- This is the removable roof of a quadcopter's body. Two battery packs, 2.6 kg together, are strapped on it.
- Positions in mm from the body's centre, x across and y to the tail.
- It clamps four arm roots, which lie 26° from x and are 30 wide over their cheeks, by M3 screws at (±50.8, ±124.1), (±71.4, ±134.2) and (±89.4, ±143.0). The cheeks end 17 beyond the last screw.
- Pillars, M3: (±80, ±38), (±29, ±186). Spars, M3: (±38, ±41), (±38, ±91.5).
- Two power sockets stay on the floor when the roof lifts. Their flanges, 40 x 14 with 4 mm corners, stand through it at (±27, 157).
- Antenna socket, 6.5 hole, at (14, 187). Cable grommet, 12 hole, at (0, -174).
- Nose tabs, 14 x 2.5, at (±17.25, -182).
- Full thrust puts 600 N in the plate's plane at each arm.
- Outdoor use; 300 a year; as light as possible.

The arms load the roof in its own plane and mass matters, so I use thin sheet in a strong alloy: 1.5 mm 7075-T6, laser-cut and then anodised against weather.

Each arm lobe is 36 mm wide. That covers the 30 mm over the root cheeks with 3 mm to spare on each side, and the lobe ends where they end. With a 3.2 mm screw hole taken out, 600 N over 32.8 x 1.5 mm is about 12 MPa.

The roof must lift straight off over the power sockets. Their openings are 41 x 15 mm, 0.5 mm clear all round, with corners that follow the flanges. Otherwise the sheet stays closed: beyond screw holes and nose slots it has only the antenna's and the grommet's holes. This keeps it stiff under the packs and covers the boards below.

CAD program (build123d, mm):

```python
"""Top plate. A closed roof over the boards. It comes off by its screws, and leaves the arms and the power harness in place."""

import math
from build123d import *

HUB_X, HUB_Y, SWEEP = 395, 292, 26  # motor axes; the arms' angle from the cross axis
CORNERS = [(1, -1), (1, 1), (-1, 1), (-1, -1)]
PLATE_T = 1.5
SHEET = 2.5
M3_CLEAR = 3.2
ROOT_POSTS, LEG_BOLT = (-383, -360), -340
UPRIGHTS = (*ROOT_POSTS, LEG_BOLT)
PLATE_END, PLATE_END_X, PLATE_NECK = 197, 39, (56, 158)
WAIST_X, WAIST_Y, ARMPIT = 91, 68, -374
LOBE_END = -323
TOP_LOBE = 18
PLATE_RADII = (12, 20, 5, 5, 10, 20)
POSTS = [(sx * x, sy * y) for x, y in ((80, 38), (29, 186)) for sx, sy in CORNERS]
SPAR_X = 38
SPAR_POSTS = (-91.5, -41, 41, 91.5)
TAB_L = 14
TAB_PLAY = 0.4
CABLE_HOLE = 12
CABLE_HOLE_Y = -174
PIVOT_Y = -219
NOSE_GAP = 32
NOSE_TAB = 37
SOCKET_X = 27
SOCKET_Y = 157
SOCKET_FLANGE = (40, 14, 4)
CUTOUT_PLAY = 1
ANTENNA_AT = (14, 187)
SMA_HOLE = 6.5


def on_arm(station, across=0, sx=1, sy=1):
    """Plan position of a point on an arm; across is positive away from the waist."""
    c, s = math.cos(math.radians(SWEEP)), math.sin(math.radians(SWEEP))
    return sx * (HUB_X + station * c - across * s), sy * (HUB_Y + station * s + across * c)


SPAR_SCREW_AT = [(side * SPAR_X, y) for side in (1, -1) for y in SPAR_POSTS]


def rounded(points, radii):
    """A face through the points, each corner with its radius."""
    radii = radii if isinstance(radii, list) else [radii] * len(points)
    with BuildSketch(mode=Mode.PRIVATE) as shape:
        Polygon(*points, align=None)
        for point, radius in zip(points, radii):
            if radius:
                fillet(shape.vertices().sort_by_distance((*point, 0))[0], radius)
    face = shape.sketch.face()
    return face if face.normal_at().Z > 0 else -face


def plate_blank(lobe):
    """The roof's outline, with its screw holes and the slots for the nose tabs."""
    quarter = [(WAIST_X, WAIST_Y), on_arm(ARMPIT, -lobe), on_arm(LOBE_END, -lobe), on_arm(LOBE_END, lobe), PLATE_NECK, (PLATE_END_X, PLATE_END)]
    half = [(x, -y) for x, y in quarter[::-1]] + quarter
    radii = [*PLATE_RADII, *PLATE_RADII[::-1]] * 2
    with BuildSketch(mode=Mode.PRIVATE) as blank:
        add(rounded(half + [(-x, -y) for x, y in half], radii))
        with Locations(*POSTS, *SPAR_SCREW_AT, *[on_arm(s, 0, *corner) for corner in CORNERS for s in UPRIGHTS]):
            Circle(M3_CLEAR / 2, mode=Mode.SUBTRACT)
        with Locations(*[(side * (NOSE_GAP + SHEET) / 2, PIVOT_Y + NOSE_TAB) for side in (1, -1)]):
            SlotOverall(TAB_L + SHEET + 2 * TAB_PLAY, SHEET + TAB_PLAY, rotation=90, mode=Mode.SUBTRACT)
    return blank.sketch


with BuildPart() as plate:
    with BuildSketch():
        add(plate_blank(TOP_LOBE))
        with Locations((SOCKET_X, SOCKET_Y), (-SOCKET_X, SOCKET_Y)):
            RectangleRounded(SOCKET_FLANGE[0] + CUTOUT_PLAY, SOCKET_FLANGE[1] + CUTOUT_PLAY, 4 + CUTOUT_PLAY / 2, mode=Mode.SUBTRACT)
        with Locations(ANTENNA_AT):
            Circle(SMA_HOLE / 2, mode=Mode.SUBTRACT)
        with Locations((0, CABLE_HOLE_Y)):
            Circle(CABLE_HOLE / 2, mode=Mode.SUBTRACT)
    extrude(amount=PLATE_T)

result = plate.part
```
